- End piece of a spring chest expander; a frame sliding inside it makes a hand gripper. 100,000 a year.
- Datum: the middle of a 4 mm steel rod, 102 mm long, moulded in across the front. Sizes run sideways or back from it.
- Five clips, 6 mm wide, swing on the rod at 0, ±21 and ±42, reaching 2.8 mm behind its axis. Four wire hooks at ±10.5 and ±31.5 reach 3.1 mm ahead of it.
- A loose 16 mm tube passes through the hand's grip, 130 mm back.
- The frame is up to 97 mm wide. Its side grooves are 3.6 mm high, with floors at ±45.2. Its shoulders must stop 42 mm back, and its bumpers, at ±43 to 47, 111.5 mm back after 25 mm of travel. Its lower lips then end 98.5 mm back.
- Loads: 440 N proof pull, 450 N squeeze, 1 m falls.

One ABS moulding can hold the rod, guide the frame and fill the hand. It parts in its middle plane, with two side cores meeting in the grip. The bore is 16.4 mm at the middle and widens outward for draft.

The grip is 25 mm thick in the middle and about 22 mm at two waists, with 29 mm collars. Notches 7 mm wide bare the rod, opening outward for clips and inward for hooks, so plastic still grips it between them.

Rails 3 mm thick run in the frame's grooves with 0.3 mm of play a face. Blocks at their front ends stop the shoulders; 6 mm thick roots stop the bumpers.

A fall bends the 6.5 mm wide arms most at their ends. A gusset deepens each rail's root from 3 to 7 mm, starting 0.3 mm behind the frame's lips, and a keel adds 3 mm under the neck. The arms are cored from below to keep their walls even.

The part in FreeCAD (millimetres):

```python
"""Handle."""

import FreeCAD as App
import Part
from FreeCAD import Vector
from math import radians, sqrt, tan

DRAFT, CORE_DRAFT = 1.5, 0.5  # outside walls; bores, ribs and pockets
WALL, SKIN, RIB_T, PLAY = 2.5, 3, 1.8, 0.3
TUBE_D = 16
BORE_D = TUBE_D + 0.4  # the grip runs loosely on the 16 mm stock tube
HANDLE_W, HANDLE_T, ARM_W, EDGE_R = 110, 11, 6.5, 2.5
PALM_Y, WINDOW_Y, CROSSBAR_IN, CROSSBAR_OUT = -130, -120, -7.5, 10.5
ARM_X, WINDOW_R = 54.5, 12
NECK_X, NECK_Y, NECK_R = 56, -15, 60
EAR_X, EAR_Y, EAR_R = 62, 12, 9
COLLAR_R, COLLAR_W = 14.5, 4
PALM = [(45, 13.5), (38, 12), (26, 11), (14, 11.5), (0, 12.5)]  # radii along the grip
FLARE_W, FLARE = 5.5, [(-125, 26), (-114, 16.5), (-96, 9.5)]  # depths along the arms
ANCHOR_D, NOTCH_W, CLIP_NOTCH, HOOK_NOTCH = 4, 7, 4, 5.5  # the notches reach so far past the rod's axis
CLIP_NOTCH_R, HOOK_NOTCH_R = 1.5, 3
ANCHOR_L, ARM_WALL, POCKET_Y = 102, 2.2, -116.5
RAIL_X, RAIL_T, RAIL_R, ROOT_X = 45.5, 3, 7, 44
STOP_X, STOP_L, STOP_T = 42.5, 10, 6
SPRINGS, SPRING_PITCH = 5, 21
MAIN_XS = [(k - (SPRINGS - 1) / 2) * SPRING_PITCH for k in range(SPRINGS)]
GRIPPER_XS = [x + SPRING_PITCH / 2 for x in MAIN_XS[:-1]]
SLIDER_Y, STROKE = -32, 25
SLIDER_L = 54
FINGER_BAR = 15
FINGER_Y = FINGER_BAR / 2 - SLIDER_L
BUMPER = 0.5
LIP_Y = FINGER_Y + FINGER_BAR / 2 - WALL  # where the grooves' lower lips end
GUSSET_Y, GUSSET_RAMP = SLIDER_Y - STROKE + LIP_Y - PLAY, 6
KEEL_H, KEEL_R, KEEL_YS = 3, 30, (-70, -26, -10, 4)  # the corners of its side view along the arm
KEEL_Z, KEEL_ROOT_Z = -HANDLE_T / 2 - KEEL_H, EDGE_R - HANDLE_T / 2
KEEL_X, KEEL_INSET, RIB_R = ARM_X - ARM_W - RIB_T, 0.2, 1


def both_sides(points):
    """A symmetric outline from its right half."""
    return [*points, *[(-x, *rest) for x, *rest in reversed(points) if x]]


def polygon(points):
    """A flat face with the given corners."""
    points = [Vector(*p) for p in points]
    return Part.Face(Part.makePolygon([*points, points[0]]))


def rectangle(x, y, length, width, r):
    """The corners of a rectangle centred on x, y."""
    signs = ((-1, -1), (1, -1), (1, 1), (-1, 1))
    return [(x + i * length / 2, y + j * width / 2, r) for i, j in signs]


def normals(corners):
    """The outward normals of the sides before and after each corner, anticlockwise."""
    points = [Vector(x, y, 0) for x, y, r in corners]
    after = [
        (q - p).cross(Vector(0, 0, 1)).normalize()
        for p, q in zip(points, points[1:] + points[:1])
    ]
    return list(zip(after[-1:] + after[:-1], after))


def miter(n, m):
    """From the centre of a unit circle to where its tangents at n and m cross."""
    return (n + m) * (1 / (1 + n.dot(m)))


def inset(corners, d):
    """The outline drawn in by d on every side."""
    drawn = []
    for (x, y, r), (n, m) in zip(corners, normals(corners)):
        point = Vector(x, y, 0) - miter(n, m) * d
        drawn.append((point.x, point.y, r - d if r else 0))
    return drawn


def outline(corners, z):
    """A wire around corners (x, y, radius); the radii of inward corners are negative."""
    bends = []
    for (x, y, r), (n, m) in zip(corners, normals(corners)):
        centre = Vector(x, y, z) - miter(n, m) * r
        bends.append([centre + v * r for v in (n, (n + m).normalize(), m)])
    edges = []
    for (start, middle, stop), following in zip(bends, bends[1:] + bends[:1]):
        if start.distanceToPoint(stop) > 1e-6:
            edges.append(Part.Arc(start, middle, stop).toShape())
        if stop.distanceToPoint(following[0]) > 1e-6:
            edges.append(Part.LineSegment(stop, following[0]).toShape())
    return Part.Wire(edges)


def drafted(corners, z, height, taper):
    """A solid on the outline at z that narrows by the taper over its height."""
    far = inset(corners, abs(height) * tan(radians(taper)))
    return Part.makeLoft([outline(corners, z), outline(far, z + height)], True, True)


def pair(shape):
    """The shape and its mirror image on the other arm."""
    return Part.makeCompound([shape, shape.mirror(Vector(0, 0, 0), Vector(1, 0, 0))])


def stock(d, length):
    """A length of rod along X."""
    return Part.makeCylinder(d / 2, length, Vector(-length / 2, 0, 0), Vector(1, 0, 0))


def bore(length, d=BORE_D):
    """A cored bore along X, drafted from its middle to both ends."""
    rim = d / 2 + length / 2 * tan(radians(CORE_DRAFT))
    profile = both_sides([(length / 2, 0, 0), (length / 2, 0, rim), (0, 0, d / 2)])
    return polygon(profile).revolve(Vector(0, 0, 0), Vector(1, 0, 0), 360)


def make_anchor_rod():
    return stock(ANCHOR_D, ANCHOR_L)


end = HANDLE_W / 2

# Arms and crossbar, with an ear at each corner
step_out, step_in = MAIN_XS[-1] + NOTCH_W / 4, MAIN_XS[-1] - NOTCH_W / 4
# The steps beside the ears are eased where the outer notches remove them
ear = [(EAR_X, EAR_Y, EAR_R), (step_out, EAR_Y, 2 * EDGE_R), (step_in, CROSSBAR_OUT, -2 * EDGE_R)]
frame = both_sides([(ARM_X, PALM_Y, 0), (NECK_X, NECK_Y, -NECK_R), *ear])
window = both_sides([(ARM_X - ARM_W, WINDOW_Y, WINDOW_R), (NECK_X - ARM_W, CROSSBAR_IN, WINDOW_R)])

handle = drafted(frame, 0, HANDLE_T / 2, DRAFT).cut(drafted(window, 0, HANDLE_T, -DRAFT))
handle = handle.makeFillet(
    EDGE_R, [e for e in handle.Edges if e.CenterOfMass.z > HANDLE_T / 2 - 0.001]
)

# Notches bare the anchor rod: outward for the clips, inward for the gripper springs
clip_notches = [
    rectangle(x, EAR_Y - CLIP_NOTCH, NOTCH_W, 2 * EAR_Y, CLIP_NOTCH_R) for x in MAIN_XS
]
hook_notches = [
    rectangle(x, HOOK_NOTCH - EAR_Y, NOTCH_W, 2 * EAR_Y, HOOK_NOTCH_R) for x in GRIPPER_XS
]
for notch in clip_notches + hook_notches:
    handle = handle.cut(drafted(notch, 0, HANDLE_T, -DRAFT))

# Rails for the slider; their thick roots end its stroke
for x, y, thick in ((RAIL_X, SLIDER_Y, RAIL_T), (ROOT_X, SLIDER_Y - SLIDER_L - BUMPER - STROKE, STOP_T)):
    opening = Part.Face(outline(rectangle(0, WINDOW_Y / 2, 2 * x, -WINDOW_Y, RAIL_R), 0))
    rails = Part.makeBox(
        2 * (RAIL_X + ARM_W), y - PALM_Y, thick / 2, Vector(-RAIL_X - ARM_W, PALM_Y, 0)
    ).cut(opening.extrude(Vector(0, 0, HANDLE_T)))
    handle = handle.fuse(rails)
handle = handle.fuse(handle.mirror(Vector(0, 0, 0), Vector(0, 0, 1))).removeSplitter()

# Stops under the slider's corners, against which the springs hold it
stop = Part.makeBox(
    STOP_L, STOP_L, (STOP_T + RAIL_T) / 2, Vector(STOP_X, SLIDER_Y - STOP_L, -STOP_T / 2)
)
handle = handle.fuse(pair(stop))

# A gusset under each rail's root runs out short of the slider's lower lip at full stroke
gusset_foot = RAIL_X + (HANDLE_T - RAIL_T) / 2 * tan(radians(DRAFT))
gusset_side = polygon([
    (0, PALM_Y, -HANDLE_T / 2),
    (0, GUSSET_Y - GUSSET_RAMP, -HANDLE_T / 2),
    (0, GUSSET_Y, -RAIL_T / 2),
    (0, PALM_Y, -RAIL_T / 2),
]).extrude(Vector(ARM_X, 0, 0))
gusset = polygon([
    (RAIL_X, 0, -RAIL_T / 2),
    (gusset_foot, 0, -HANDLE_T / 2),
    (ARM_X - ARM_W / 2, 0, -HANDLE_T / 2),
    (ARM_X - ARM_W / 2, 0, -RAIL_T / 2),
]).extrude(Vector(0, PALM_Y, 0)).common(gusset_side)
gusset = gusset.makeFillet(RIB_R, [
    e for e in gusset.Edges
    if e.BoundBox.XMax < gusset_foot + 0.001 and e.CenterOfMass.z < -RAIL_T / 2 - 0.001
])
handle = handle.fuse(pair(gusset))

# A keel deepens each arm's neck, and runs out under the ear
keel_side = polygon([
    (0, y, z) for y, z in zip(KEEL_YS, (KEEL_ROOT_Z, KEEL_Z, KEEL_Z, KEEL_ROOT_Z))
]).extrude(Vector(EAR_X, 0, 0))
keel_side = keel_side.makeFillet(KEEL_R, [
    e for e in keel_side.Edges
    if e.BoundBox.ZMax < KEEL_Z + 0.001 and e.BoundBox.YLength < 0.001
])
keel_region = [(KEEL_X, PALM_Y, 0), (EAR_X, PALM_Y, 0), (EAR_X, EAR_Y, 0), (KEEL_X, EAR_Y, 0)]
keel = (
    drafted(inset(frame, KEEL_INSET), KEEL_ROOT_Z, -HANDLE_T, DRAFT)
    .cut(drafted(inset(window, -KEEL_INSET), KEEL_ROOT_Z, -HANDLE_T, -DRAFT))
    .common(drafted(keel_region, KEEL_ROOT_Z, -HANDLE_T, DRAFT))
    .common(keel_side)
)
keel = keel.makeFillet(RIB_R, [
    e for e in keel.Edges
    if e.CenterOfMass.z < KEEL_ROOT_Z - 0.001 and e.BoundBox.YLength > RIB_R  # the rim of the underside
])
handle = handle.fuse(pair(keel)).removeSplitter()

# The arms rise toward the grip
sections = []
for y, deep in FLARE:
    centre = Vector(ARM_X - ARM_W / 2, y, 0)
    ellipse = Part.Ellipse(centre + Vector(0, 0, deep / 2), centre - Vector(FLARE_W / 2, 0, 0), centre)
    sections.append(Part.Wire([ellipse.toShape()]))
flare = Part.makeLoft(sections, True, False, False, 8).common(
    Part.makeBox(HANDLE_W, -2 * PALM_Y, HANDLE_W, Vector(-end, PALM_Y, 0))
)
handle = handle.fuse(pair(flare))

# Grip: a palm swell, two waists and a collar at each end
swell = Part.BSplineCurve()
swell.interpolate(
    Points=[Vector(x, 0, r) for x, r in both_sides([(end - COLLAR_W, COLLAR_R), *PALM])],
    InitialTangent=Vector(-1, 0, 0),
    FinalTangent=Vector(-1, 0, 0),
)
bulge = COLLAR_W * sqrt(0.5)
rim_z = COLLAR_R - COLLAR_W
grip = Part.Wire([
    Part.LineSegment(Vector(end, 0, 0), Vector(end, 0, rim_z)).toShape(),
    Part.Arc(
        Vector(end, 0, rim_z),
        Vector(end - COLLAR_W + bulge, 0, rim_z + bulge),
        Vector(end - COLLAR_W, 0, COLLAR_R),
    ).toShape(),
    swell.toShape(),
    Part.Arc(
        Vector(COLLAR_W - end, 0, COLLAR_R),
        Vector(COLLAR_W - end - bulge, 0, rim_z + bulge),
        Vector(-end, 0, rim_z),
    ).toShape(),
    Part.LineSegment(Vector(-end, 0, rim_z), Vector(-end, 0, 0)).toShape(),
    Part.LineSegment(Vector(-end, 0, 0), Vector(end, 0, 0)).toShape(),
])
grip = Part.Face(grip).revolve(Vector(0, 0, 0), Vector(1, 0, 0), 360)
palm = Vector(0, PALM_Y, 0)
handle = handle.fuse(grip.translated(palm)).cut(bore(HANDLE_W).translated(palm))

# Arms and ears are cored from their undersides, clear of the collars, the notches and the rod
outer, inner = inset(frame, ARM_WALL), inset(window, -ARM_WALL)
pocket_x, pocket_r = ARM_X - ARM_W, WALL / 2
rod_x, rod_y = ANCHOR_L / 2 + RIB_T, ANCHOR_D / 2 + WALL

# Beside the crossbar the pocket's corner runs smoothly into the round of the window's wall
window_x, window_y, window_r = inner[1]
arm_side, bar_side = normals(inner)[1]
centre = Vector(window_x, window_y, 0) - miter(arm_side, bar_side) * window_r
reach = window_r + pocket_r
across = pocket_x + pocket_r - centre.x
touch = Vector(across, sqrt(reach**2 - across**2), 0) * (1 / reach)
bend = centre + touch * reach + miter(Vector(-1, 0, 0), touch * -1) * pocket_r
neck = centre + miter(arm_side, touch) * window_r

pocket = [
    outer[0],
    outer[1],
    outer[2],
    (pocket_x, outer[2][1], pocket_r),
    (pocket_x, rod_y, pocket_r),
    (rod_x, rod_y, -WALL),
    (rod_x, -rod_y, -WALL),
    (pocket_x, -rod_y, pocket_r),
    (bend.x, bend.y, pocket_r),
    (neck.x, neck.y, -window_r),
    (inner[0][0], inner[0][1], -inner[0][2]),
    (0, inner[0][1], 0),
    (0, outer[0][1], 0),
]
# The pocket ends short of the grip
pocket_region = [
    (pocket_x, POCKET_Y, 0),
    (EAR_X, POCKET_Y, 0),
    (EAR_X, EAR_Y, 0),
    (0, EAR_Y, 0),
    (0, WINDOW_Y / 2, 0),
    (pocket_x, WINDOW_Y / 2, 0),
]
pocket_h = HANDLE_T / 2 - SKIN - KEEL_Z
pockets = pair(
    drafted(pocket, KEEL_Z, pocket_h, CORE_DRAFT)
    .common(drafted(pocket_region, KEEL_Z, pocket_h, CORE_DRAFT))
)
handle = handle.cut(pockets).cut(make_anchor_rod())

result = handle
Part.show(result)
```
